- Job: hold a camera lift's lead screw endways in both directions and keep water out of the motor housing behind it.
- Datum: the screw's axis, with y 0 on the housing's front face and forward negative.
- Housing: face 32 wide, M3 threads at x ±12.5, z -6.
- Screw: 10 mm ground land that ends in a shoulder at y -14.5, then 8 mm; circlip face at y -2.5.
- Bought parts: ball bearing 8 x 16 x 5, thrust bearing 8 x 16 x 5, shim 0.5, shaft seal 10 x 16 x 4.
- A stop ring, 19 mm outside, presses on the front face at y -19 when the lift is up.
- Room: x ±17, z -16.5 to 14.
- Load: 320 N forward while lifting, 600 N peak; less rearward.
- Gas at 1.3 bar behind, gritty water in front. 150 a year.

The screw pulls forward when it lifts and can push back when it lowers, so both directions need a face. Between the shoulder and the circlip there are 12 mm; two bearings and the shim take 10.5. The remaining 1.5 mm becomes a web. The thrust bearing presses on it from behind, and the ball bearing from the front. At 600 N the web's shear is 600 / (π x 16 x 1.5) = 8 MPa.

I mill the block from 6061. One 16 mm bore from the front takes seal and ball bearing. The rear pocket is 16.1 mm, so the thrust race can find its own centre. An O-ring groove of 21 mm mean diameter seals the rear face and passes the screw holes by 0.9 mm.

The screws sit below the axis, so the pull tries to open the top of the joint. About the lower edge each takes 600 x 16.2 / 10.2 / 2 = 480 N, which M3 bears.

CAD program (OpenSCAD, mm):

```openscad
// Bearing block.

$fn = 96;
eps = 0.01;

LEAD_IN = 0.4;
SLIP = 0.05;  // a spigot is so much smaller, a side, than its pocket
TIGHT = 0.02;
CLEARANCE = 3.4;  // M3
GROOVE = [1.5, 0.78];  // width and depth of the groove for the O-ring cord
BEARING_D = 16;  // 688
RECESS_FLOOR = 26;
SCREW_Z = 42.5;
HOUSING_HALF = 16;
HOUSING_BOTTOM = RECESS_FLOOR - SCREW_Z;
BLOCK_L = 19;
BLOCK_TOP = 12.5;
BLOCK_EDGE = 1;
BLOCK_SCREW = [12.5, -6];
BLOCK_WEB = 1.5;
BLOCK_CORNER = 2;
THRUST_Y = -8;
SCREW_WAY_D = 12;
BLOCK_CORD_D = 21;


// An upright corner of the block, with its front edge rounded.
module corner() {
    rotate_extrude()
        intersection() {
            square([BLOCK_CORNER, BLOCK_L]);
            hull() {
                square([BLOCK_CORNER, BLOCK_L - BLOCK_EDGE]);
                square([BLOCK_CORNER - BLOCK_EDGE, BLOCK_L]);
                translate([BLOCK_CORNER - BLOCK_EDGE, BLOCK_L - BLOCK_EDGE])
                    circle(BLOCK_EDGE);
            }
        }
}


module body() {
    hull()
        for (x = [-HOUSING_HALF + BLOCK_CORNER, HOUSING_HALF - BLOCK_CORNER],
             y = [HOUSING_BOTTOM + 0.3 + BLOCK_CORNER, BLOCK_TOP - BLOCK_CORNER])
            translate([x, y, 0])
                corner();
}


// The groove for an O-ring whose cord lies along a circle of diameter d.
module groove(d) {
    translate([0, 0, -eps])
        linear_extrude(GROOVE[1] + eps)
            difference() {
                circle(d / 2 + GROOVE[0] / 2);
                circle(d / 2 - GROOVE[0] / 2);
            }
}


module housing_screws() {
    for (s = [1, -1])  // left, right
        translate([s * BLOCK_SCREW[0], BLOCK_SCREW[1], -eps])
            cylinder(d = CLEARANCE, h = BLOCK_L + 2 * eps);
}


// Thrust bearing, screw way, then lip seal and 688, from the rear to the front.
module bore() {
    thrust_r = BEARING_D / 2 + SLIP;
    seat_r = (BEARING_D - TIGHT / 2) / 2;
    web = -THRUST_Y + BLOCK_WEB;

    rotate_extrude()
        polygon([
            [0, -eps],
            [thrust_r + LEAD_IN + eps, -eps],
            [thrust_r, LEAD_IN],
            [thrust_r, -THRUST_Y],
            [SCREW_WAY_D / 2, -THRUST_Y],
            [SCREW_WAY_D / 2, web],
            [seat_r, web],
            [seat_r, BLOCK_L - LEAD_IN],
            [seat_r + LEAD_IN + eps, BLOCK_L + eps],
            [0, BLOCK_L + eps]
        ]);
}


// Drawn with its rear on the XY plane, then turned to face the front, -Y.
rotate([90, 0, 0])
    difference() {
        body();
        groove(BLOCK_CORD_D);
        housing_screws();
        bore();
    }
```
